This plate joins a belt-driven slide to a small vertical lift that carries a wafer arm; 40 a year. Datum is midway between two slide blocks, on their front faces, at rail height. The blocks are 27 mm high, centred at x = ±20, with M3 threads 3.5 mm deep at ±7.5 and ±10 mm from their centres; their lower sides are ground. The belt's back lies 2.65 mm behind the datum plane, from z = -29.5 to -20.5, and its clamp has M3 threads at x = ±7, z = -17. In front, a 12 mm lift rail has its back 8 mm forward, with screws at x = -20, z = -17.5 and 7.5; an air cylinder has its back 9 mm forward, with M3 screws at x = 8.5 and 27.5, z = -25. A cable chain's foot rests at z = 18.5, with M3 screws at x = 7.5 and 19.5, and a sensor flag at z = 14.5, with M3 screws at x = -33.5 and -5; all four stand 4.5 mm forward of the datum plane. Above z = 16 nothing may stand behind the datum plane. The arm's moment is 2 N m, and it must run parallel to the slide.

Screws in clearance holes cannot set an arm parallel to its slide, so the plate needs its own references. I mill it from 6061, 80 mm wide and 9 mm thick, which puts the cylinder's face where it belongs.

On the back, two ledges 1 mm high are pressed up against the blocks' ground lower sides while the screws are tightened. On the front, the lift rail lies in a groove 1 mm deep and is pushed against its left wall; the groove is 0.2 mm wider than the rail for that. The two references make rail and slide square to each other without measuring.

A pad 24 mm wide stands 2.65 mm out at the back, so the belt lies on it straight and is clamped there. Block and clamp screws have their heads sunk at least 4 mm, because the rail and cylinder come over some of them. Under the rail the groove takes 1 mm of that, so at 4 mm the 3 mm heads would end flush with the rail's seat, and a counterbore cut slightly shallow would make the rail rock. The left block's four counterbores are therefore 4.2 mm deep, which puts the heads 0.2 mm below the seat; the M3 x 8 screws then reach 3.2 mm into the block's 3.5 mm threads. The right part of the top rises 4 mm higher as a seat for the chain's foot; the flag is screwed to the lower part.

The part in CadQuery (millimetres):

```python
"""Carriage plate.

The plate's origin lies on its front face at the lower edge, with y to the back: the brief's datum is (0, 9, 31) here.
Most places count from the whole machine's origin, where that datum is (328, 176, 218); LIFT_RAIL_X, CYLINDER_X, LEDGE_X,
FLAG_X, CARRIAGE_ENDS, CHAIN_BOSS_X and CHAIN_END_X count from CARRIAGE_X.
"""

import math
import cadquery as cq

BOTH = (-1, 1)
REAR = 218
BEAM_TOP = 228
RAIL_Y = 189
RAIL_Z = 218
RAIL_W = 12
RAIL_PITCH = 25
RAIL_STACK = 13
BLOCK_HOLES = (7.5, 10)
BLOCK_APART = 20
BLOCK_W = 27
CARRIAGE_X, CARRIAGE_ENDS, CARRIAGE_T, CARRIAGE_Z, CARRIAGE_TOP, CARRIAGE_SINK = 328, (-46, 34), 9, 187, 232.5, 4
CARRIAGE_Y = RAIL_Y - RAIL_STACK - CARRIAGE_T
UNDER_RAIL_SINK = 4.2  # the lift rail's groove takes 1 of this, and the left block's screw heads stay 0.2 below the rail's seat
LEDGE_X, LEDGE_H = (24, 34), 4  # the plate is tightened with a ledge against each block's datum side, which sets the arm parallel to the rail
BELT_PITCH, BELT_BACK = 3, 0.8
PULLEY_TEETH = 20
BELT_RUN = RAIL_Y - PULLEY_TEETH * BELT_PITCH / (2 * math.pi)  # pitch line of the front run
JAW_HALF = 12
JAW_STEP = 198
JAW_TOP = 204
FLAG_X = (-37.5, -1)
FLAG_T = 0.5
SHELF_X = (30, 322)
SHELF_T = 8
CHAIN_H = 12
CHAIN_R = 15
CHAIN_HOLE_Y = -9.5
CHAIN_HOLES = (5, 17)
CHAIN_BOSS_X, CHAIN_END_X = 2, 24.5
ANCHOR_AT = (SHELF_X[1], REAR - 1 - CHAIN_H / 2, BEAM_TOP + SHELF_T)
CHAIN_AT = (CARRIAGE_X + CHAIN_END_X, ANCHOR_AT[1] - 2 * CHAIN_R, ANCHOR_AT[2] + 0.5)
LIFT_RAIL_X = -20
LIFT_RAIL_Z = 213
REGISTER = 1
DATUM_ROOM = 0.2  # the lift rail is tightened with its datum side against the groove's left wall, and has this room at the right one
CYLINDER_X = 18
CYLINDER_Z = 188
CYLINDER_HOLES = 9.5
M, PITCH, TAP_DRILL, CLEARANCE, COUNTERBORE = 3, 0.5, 2.5, 3.4, 6.5  # every screw here is M3
POINT = math.tan(math.radians(20))  # cone of a 140 degree drill


def blind_thread(top, engaged):
    """A tapped hole: the thread runs 1.5 pitches past the screw, the drill three more."""
    end = top - math.ceil(engaged + 1.5 * PITCH)
    core, floor = TAP_DRILL / 2, end - math.ceil(6 * PITCH) / 2
    return (
        cq.Workplane("XZ")
        .polyline([(0, top), (M / 2, top), (M / 2, end), (core, end), (core, floor), (0, floor - core * POINT)])
        .close()
        .revolve(360, (0, 0), (0, 1))
    )


pad, (x0, x1) = BELT_RUN - BELT_BACK - CARRIAGE_Y, CARRIAGE_ENDS
top, boss, datum = CARRIAGE_TOP - CARRIAGE_Z, CHAIN_AT[2] - CARRIAGE_Z, RAIL_Z - BLOCK_W / 2 - CARRIAGE_Z
front = cq.Workplane("XZ")

plate = (
    cq.Workplane("XZ")
    .polyline([(x0, 0), (x1, 0), (x1, boss), (CHAIN_BOSS_X, boss), (CHAIN_BOSS_X, top), (x0, top)])
    .close()
    .extrude(-CARRIAGE_T)
    .edges("|Y")
    .filter(lambda e: math.hypot(e.Center().x - CHAIN_BOSS_X, e.Center().z - boss) > 0.1)
    .fillet(3)
)

# the belt's back lies on this pad
plate = plate.union(cq.Workplane().box(2 * JAW_HALF, pad, JAW_TOP - CARRIAGE_Z, centered=(True, False, False)))

# datum ledge under a slide block
for s in BOTH:
    plate = plate.union(
        cq.Workplane()
        .box(LEDGE_X[1] - LEDGE_X[0], CARRIAGE_T + REGISTER, LEDGE_H, centered=(True, False, False))
        .translate((s * sum(LEDGE_X) / 2, 0, datum - LEDGE_H))
    )

# the lift rail's groove
plate = plate.cut(
    cq.Workplane()
    .box(RAIL_W + DATUM_ROOM, REGISTER, top, centered=False)
    .translate((LIFT_RAIL_X - RAIL_W / 2, 0, 0))
)

# carriage screws
for k, sink in ((-1, UNDER_RAIL_SINK), (1, CARRIAGE_SINK)):
    plate = (
        plate.copyWorkplane(cq.Workplane("XZ", origin=(k * BLOCK_APART, 0, RAIL_Z - CARRIAGE_Z)))
        .rarray(2 * BLOCK_HOLES[0], 2 * BLOCK_HOLES[1], 2, 2)
        .cboreHole(CLEARANCE, COUNTERBORE, sink)
    )

# belt jaw screws
plate = (
    plate.copyWorkplane(front)
    .pushPoints([(s * 7, (JAW_STEP + JAW_TOP) / 2 - CARRIAGE_Z) for s in BOTH])
    .cboreHole(CLEARANCE, COUNTERBORE, CARRIAGE_SINK)
)

# threads for the lift rail and the cylinder
plate = (
    plate.copyWorkplane(front)
    .pushPoints(
        [(LIFT_RAIL_X, LIFT_RAIL_Z - CARRIAGE_Z + s * RAIL_PITCH / 2) for s in BOTH]
        + [(CYLINDER_X + s * CYLINDER_HOLES, CYLINDER_Z + 5 - CARRIAGE_Z) for s in BOTH]
    )
    .hole(M)
)

# threads for the slide flags
for x, s in zip(FLAG_X, BOTH):
    plate = plate.cut(blind_thread(top, 6 - FLAG_T).translate((x - s * 4, CARRIAGE_T / 2, 0)))

# threads for the chain
for back in CHAIN_HOLES:
    plate = plate.cut(
        blind_thread(boss, 6 - 2).translate((CHAIN_END_X - back, CHAIN_AT[1] + CHAIN_HOLE_Y - CARRIAGE_Y, 0))
    )

result = plate
```
